- Carries a machine carriage along a 50 mm ball screw shaft. Datum: the flange's seat.
- Balls: 6.35, on a 50.8 circle, right hand, lead 10, in four closed one-turn loops.
- Four deflectors, 9.8 x 26.8 at the bore, slanted 35° from crosswise, go in from inside and need a 0.1 bonding gap.
- Housing: bore 75 H7. Flange to DIN 69051-5 form B: 110 x 16, 85 across flats, eight 11 mm holes on 93, at 15° and 45° each side of the line parallel to the flats.
- Far end, at most 75 from the seat: two 5 m6 dowels on a 66 circle, on that line, 6.5 deep.
- Flange end: wiper ring 60.8 x 7, stopped by two radial M4 screws.
- M8 x 1 grease nipple.
- Thrust 10 kN, peaks 45 kN.
- The shop cannot grind threads or cut hardened steel.
- 3,000 a year.

The races must be hard, yet nothing can be cut after hardening. So the nut is turned from thick 31CrMoV9 tube, milled, drilled and stress relieved. The groove is cut last, then nitrided and polished, and the outside is ground.

The groove's radius is 3.3, 0.52 of the ball. Its root leaves 8.9 of wall under the 75 body. The bore of 51.6 clears the shaft by 0.8, which lets grease through.

Four slots of 10 x 27 stand 12.5 apart and 90° round from each other. Together they take 57 along the axis, so a body of 67 holds them. The dowel holes leave 1.9 to the groove's root.

A relief of 74 across beside the seat gives the grinding wheel room to run out. The wiper's recess is 61 across and 7 deep, with its M4 holes through the flats. The grease port enters the rim midway between two bolt holes, 2.5 from each, and a 3 mm duct leads on to the bore.

The model, in build123d:

```python
"""Flanged nut."""

from math import atan, cos, degrees, hypot, pi, radians, sin
from build123d import *

SHAFT_D = 50
LEAD = 10
BALL_D = 6.35
BALL_CIRCLE = 50.8
GROOVE_R, CONTACT_ANGLE = 3.3, 45  # gothic arch
PLAY = 0.04  # of one nut along the shaft, set by the grade of its balls
SHOULDER_R, SHOULDER_RISE = 0.9, 0.05  # the groove's rounded edges begin at 71 degrees, and would run out this far beyond the land
LEAD_ANGLE = degrees(atan(LEAD / (pi * BALL_CIRCLE)))
LAND = (BALL_CIRCLE - SHAFT_D) / 2  # from a ball's centre to the shaft's crest, and to the nut's bore
ARCH = (GROOVE_R - BALL_D / 2) * sin(radians(CONTACT_ANGLE))  # a flank's centre lies off the ball's, radially
ARCH_SIDE = ARCH - PLAY / 4  # and sideways
NUT_D = 74.98  # DIN 69051-5 locating diameter, 75 g6
NUT_BORE = BALL_CIRCLE + 2 * LAND
FLANGED_L = 67
RELIEF_D, RELIEF_W, RELIEF_RAMP, RELIEF_R = 74, 2.5, 1, 0.5  # for the grinding wheel, at the seat
CHAMFER, EDGE = 1, 0.4
FLANGE_D, FLANGE_T, FLATS = 110, 16, 85
BOLT_D, BOLT_CIRCLE, BOLT_STEP = 11, 93, 30
PORT_D, PORT_PITCH, PORT_DEPTH = 8, 1, 10  # M8 x 1 for a DIN 71412 grease nipple
PORT_ANGLE, PORT_Z, PORT_DRILL_DEPTH, DUCT_D = 30, 6, 13, 3
LOOPS = 4
LOOP_STEP = LEAD * (1 + 1 / LOOPS)
SLOT_W, SLOT_L, SLOT_SLANT = 10, 27, 35
FLANGED_SLOT_Z = -16.5
FLANGED_SLOT_ANGLE = 152
PIN_D = 5
PIN_CIRCLE = 66
PIN_HOLE_DEPTH, PIN_DRILL_D, PIN_DRILL_DEPTH = 7, 4.8, 7.5
RECESS_D = 61
RECESS_DEPTH = 7
RECESS_R = 0.4
WIPER_T = RECESS_DEPTH
GRUB_D = 4  # ISO 4026


def polar(r, angle, z=0):
    return Vector(r * cos(radians(angle)), r * sin(radians(angle)), z)


def radial(r, angle, z):
    """A place whose z axis points away from the screw's."""
    return Plane(polar(r, angle, z), x_dir=(0, 0, 1), z_dir=polar(1, angle)).location


def loop_places(z, angle):
    return [Pos(0, 0, z - i * LOOP_STEP) * Rot(0, 0, angle - i * 360 / LOOPS) for i in range(LOOPS)]


FLANGED_LOOPS = loop_places(FLANGED_SLOT_Z, FLANGED_SLOT_ANGLE)
BOLTS = [polar(BOLT_CIRCLE / 2, side + (i - 1.5) * BOLT_STEP) for side in (0, 180) for i in range(4)]
DOWELS = [polar(PIN_CIRCLE / 2, side, -FLANGED_L) for side in (0, 180)]
FLANGED_WIPER_Z = FLANGE_T - WIPER_T / 2
FLANGED_GRUBS = [radial(FLATS / 2, side, FLANGED_WIPER_Z) for side in (90, 270)]
PORT = radial(FLANGE_D / 2, PORT_ANGLE, PORT_Z)


def one_turn(section):
    """A section square to the helix (x is the radius), swept from half a turn before the x axis to half a turn after."""
    with BuildPart() as turn:
        with BuildLine():
            Helix(LEAD, LEAD, BALL_CIRCLE / 2)
        with BuildSketch(Plane.XZ.rotated((LEAD_ANGLE, 0, 0))):
            add(section)
        sweep(is_frenet=True)
    return Pos(0, 0, -LEAD / 2) * Rot(0, 0, 180) * turn.part


def groove(inward, gap=0):
    """One turn of the gothic arch with its rounded edges: inward for the shaft, outward for a nut; less a gap, a wiper's rib."""
    with BuildSketch() as section:
        for side, mode in (1, Mode.ADD), (-1, Mode.INTERSECT):
            with Locations((-ARCH, side * ARCH_SIDE)):
                Circle(GROOVE_R - gap, mode=mode)
        split(bisect_by=Plane.YZ)
        with Locations((LAND - SHOULDER_RISE - gap, 0)):
            Rectangle(1, LEAD - 0.5, align=(Align.MAX, Align.CENTER))
        fillet(section.vertices().group_by(Axis.X)[1].sort_by_distance((0, 0, 0))[:2], SHOULDER_R + gap)
    return one_turn(Pos(BALL_CIRCLE / 2, 0) * Rot(0, 0, 180 if inward else 0) * section.sketch)


def ball_track(loops):
    """What a nut loses to its groove, turn by turn, and to its slanted slots."""
    turn = groove(inward=False)
    with BuildPart() as slot:
        with BuildSketch(Plane.YZ):
            SlotOverall(SLOT_L, SLOT_W, rotation=-SLOT_SLANT)
        extrude(amount=NUT_D)
    return [loops[0] * Pos(0, 0, (i + 0.5) * LEAD) * turn for i in range(-6, 3)], [at * slot.part for at in loops]


def slot_mouths(nut, d):
    """The edges in which the slots break through a nut's barrel."""
    return [edge for edge in nut.edges() if edge.geom_type not in (GeomType.LINE, GeomType.CIRCLE)
            and abs(hypot(edge.center().X, edge.center().Y) - d / 2) < 0.01]


(turns, slots), floor = ball_track(FLANGED_LOOPS), FLANGE_T - RECESS_DEPTH
with BuildPart() as nut:
    with BuildSketch(Plane.XZ) as section:
        Polygon((NUT_BORE / 2, -FLANGED_L), (NUT_D / 2 - EDGE, -FLANGED_L), (NUT_D / 2, EDGE - FLANGED_L),
                (NUT_D / 2, -RELIEF_W), (RELIEF_D / 2, RELIEF_RAMP - RELIEF_W), (RELIEF_D / 2, 0),
                (FLANGE_D / 2, 0), (FLANGE_D / 2, FLANGE_T), (RECESS_D / 2, FLANGE_T), (RECESS_D / 2, floor),
                (NUT_BORE / 2, floor), align=None)
        chamfer(section.vertices().group_by(Axis.X)[-1], CHAMFER)
        fillet(section.vertices().sort_by_distance((RELIEF_D / 2, 0))[0], RELIEF_R)
        fillet(section.vertices().sort_by_distance((RECESS_D / 2, floor))[0], RECESS_R)
        chamfer(section.vertices().sort_by_distance((RECESS_D / 2, FLANGE_T))[0], EDGE)
    revolve(axis=Axis.Z)
    Box(2 * FLANGE_D, FLATS, 3 * FLANGED_L, mode=Mode.INTERSECT)
    add(slots, mode=Mode.SUBTRACT)
    chamfer(slot_mouths(nut, NUT_D), EDGE)
    for turn in turns:
        add(turn, mode=Mode.SUBTRACT)
    for face in Pos(0, 0, FLANGE_T), Rot(180, 0, 0):
        with Locations(face), Locations(*BOLTS):
            CounterSinkHole(BOLT_D / 2, BOLT_D / 2 + EDGE, FLANGE_T, 90)
    with Locations(*DOWELS), Locations(Rot(180, 0, 0)):
        CounterSinkHole(PIN_D / 2, PIN_D / 2 + EDGE, PIN_HOLE_DEPTH, 90)
        Hole(PIN_DRILL_D / 2, PIN_DRILL_DEPTH)
    with Locations(*FLANGED_GRUBS):
        CounterSinkHole(GRUB_D / 2, GRUB_D / 2 + EDGE, (FLATS - NUT_BORE) / 2, 90)
    with Locations(PORT):
        Hole(PORT_D / 2, PORT_DEPTH)
        Hole((PORT_D - PORT_PITCH) / 2, PORT_DRILL_DEPTH)
        Hole(DUCT_D / 2, FLANGE_D / 2)

result = nut.part
```
